This is the middle section of a small steering servo's case, and it has to carry the motor's heat to the air: 18 W for a second at stall, then 1.6 W for as long as the stall lasts (0.9 A through 2 ohms). Heights count from its lower seam and x from its centre.

The upper seam is at 19.6. Covers of 40.5 x 21 mm close both ends, with M2 screws running through at x ±17.9, y ±8.1. The motor, 17 mm across, hangs at x -10.6 from a deck plate of 37.7 x 18.3 mm, whose underside is at 18.3. A 2 mm gear pin comes through the deck at x -1.6 and must stand on metal there. A sensor under the deck at x 9.4 needs 12.6 mm across for its round body, and 17.7 mm along x for its two ears, which are 3.5 mm wide. A circuit board, 18.1 mm wide, spans x -1.7 to 17.7 and is pushed up to a stop at 1.3; its two +x corners are cut away round the screws, beyond x 14.7 and y ±4.9. The lower cover's lip is 37.8 x 18.3 mm and 1 mm high. Deck and lip are cut away round all four screws, to a radius of 2.1 mm. A cable boot 6.4 mm wide leaves at the +x end, up to 1.0. Everything passes a 41 x 21.5 mm opening. We need 20,000 a year.

Heat decides the material: aluminium 6063-T6, anodised black. Motor and sensor can both sit in straight, full-height openings, so the section is constant and can be extruded. Only the ends, the motor's bore and the screw holes need cutting.

The outside is 40.3 x 20.8 mm, just inside the covers. The motor's bore is finished to 17.05 mm, leaving 0.05 mm of play for heat-sink paste. About 1.9 mm of metal stands beside it and 1.0 mm at the end. A 1.1 mm wall separates it from the pocket for sensor and board, and the gear pin stands on this wall.

A rebate of 38 x 18.5 mm, 1.3 mm deep, is milled in each end. The upper one seats the deck at 18.3 with at least 0.1 mm of play all round. The lower one takes the cover's lip and stops the board at 1.3, helped by a small rib on each side of the pocket. The screws pass through 2.3 mm holes, and a notch 1 mm deep takes the boot.

The model, in build123d:

```python
"""Middle case. Here z = 0 lies 3.4 mm below the lower seam: take 3.4 off z for the heights given above."""

from functools import cache
from build123d import *

CASE_L = 40.5
CASE_W = 21
CASE_R = 1.3
MIDDLE_L, MIDDLE_W = 40.3, 20.8
LOWER_SEAM = 3.4
UPPER_SEAM = 23
SEAM_CHAMFER = 0.2
SCREW_X, SCREW_Y, SCREW_HOLE = 17.9, 8.1, 2.3
CASE_SCREWS = [(sx * SCREW_X, sy * SCREW_Y) for sx in (-1, 1) for sy in (-1, 1)]
ROOM_L, ROOM_W, ROOM_R, POST_R = 38, 18.5, 1.2, 2  # the register that the four case pieces share
REBATE = 1.3
LEAD_IN = 0.3
OUTPUT_X = 9.4
CENTRE_X = OUTPUT_X - 11  # the gear pin, which stands on the wall of the motor's bore
MOTOR_X = CENTRE_X - 9  # the motor's axis
DECK_Z = UPPER_SEAM - REBATE
MOTOR_D = 17
MOTOR_PLAY = 0.05
RING_WALL, POCKET_INSET, POCKET_POST_R, LEDGE_X, LEDGE_SIZE = 1.1, 0.5, 3, 12.4, (1.6, 0.75)
BOOT_W = 6.4
BOOT_TOP = 4.4
UP = (Align.CENTER, Align.CENTER, Align.MIN)


def level(z):
    return Plane.XY.offset(z)


def edges_at(part, z):
    return part.edges().filter_by(lambda e: all(abs((e @ t).Z - z) < 1e-4 for t in (0, 0.5, 1)))


def room(inset=0.0, post_r=None):
    """The inside of the case: a rectangle that dodges the four screw posts."""
    with BuildSketch() as outline:
        Rectangle(ROOM_L - 2 * inset, ROOM_W - 2 * inset)
        with Locations(*CASE_SCREWS):
            Circle(post_r or POST_R + inset, mode=Mode.SUBTRACT)
        fillet(outline.vertices(), max(ROOM_R - inset, 0.5))
    return outline.sketch


def middle_pocket():
    """The extruded void for potentiometer and board, with a rib on each side for the board to lie against."""
    with BuildSketch() as pocket:
        add(room(POCKET_INSET, POCKET_POST_R))
        with Locations((MOTOR_X, 0)):
            Circle((MOTOR_D + MOTOR_PLAY) / 2 + RING_WALL, mode=Mode.SUBTRACT)
            Rectangle(CASE_L, CASE_W, align=(Align.MAX, Align.CENTER), mode=Mode.SUBTRACT)
        fillet(pocket.vertices().group_by(Axis.X)[0], ROOM_R)
        with Locations((LEDGE_X, 0)), GridLocations(0, ROOM_W - 2 * POCKET_INSET, 1, 2):
            RectangleRounded(LEDGE_SIZE[0], 2 * LEDGE_SIZE[1], 0.5, mode=Mode.SUBTRACT)
    return pocket.sketch


@cache
def make_middle_case():
    """The aluminium heat sink."""
    with BuildPart() as case:
        with BuildSketch(level(LOWER_SEAM)):
            RectangleRounded(MIDDLE_L, MIDDLE_W, CASE_R)
        extrude(amount=UPPER_SEAM - LOWER_SEAM)
        chamfer([*edges_at(case, LOWER_SEAM), *edges_at(case, UPPER_SEAM)], SEAM_CHAMFER)
        # motor bore, pocket and screw holes
        with BuildSketch(level(LOWER_SEAM)):
            add(middle_pocket())
            with Locations((MOTOR_X, 0)):
                Circle((MOTOR_D + MOTOR_PLAY) / 2)
            with Locations(*CASE_SCREWS):
                Circle(SCREW_HOLE / 2)
        extrude(amount=UPPER_SEAM - LOWER_SEAM, mode=Mode.SUBTRACT)
        # a rebate at each end, and the upper part of the boot's notch
        with BuildSketch(level(LOWER_SEAM), level(DECK_Z)):
            add(room())
        extrude(amount=REBATE, mode=Mode.SUBTRACT)
        chamfer(case.faces().sort_by(Axis.Z)[-1].inner_wires().sort_by(SortBy.LENGTH)[-1].edges(), LEAD_IN)
        with Locations((MIDDLE_L / 2, 0, LOWER_SEAM)):
            Box(4, BOOT_W, BOOT_TOP - LOWER_SEAM, align=UP, mode=Mode.SUBTRACT)
    return case.part


result = make_middle_case()
```
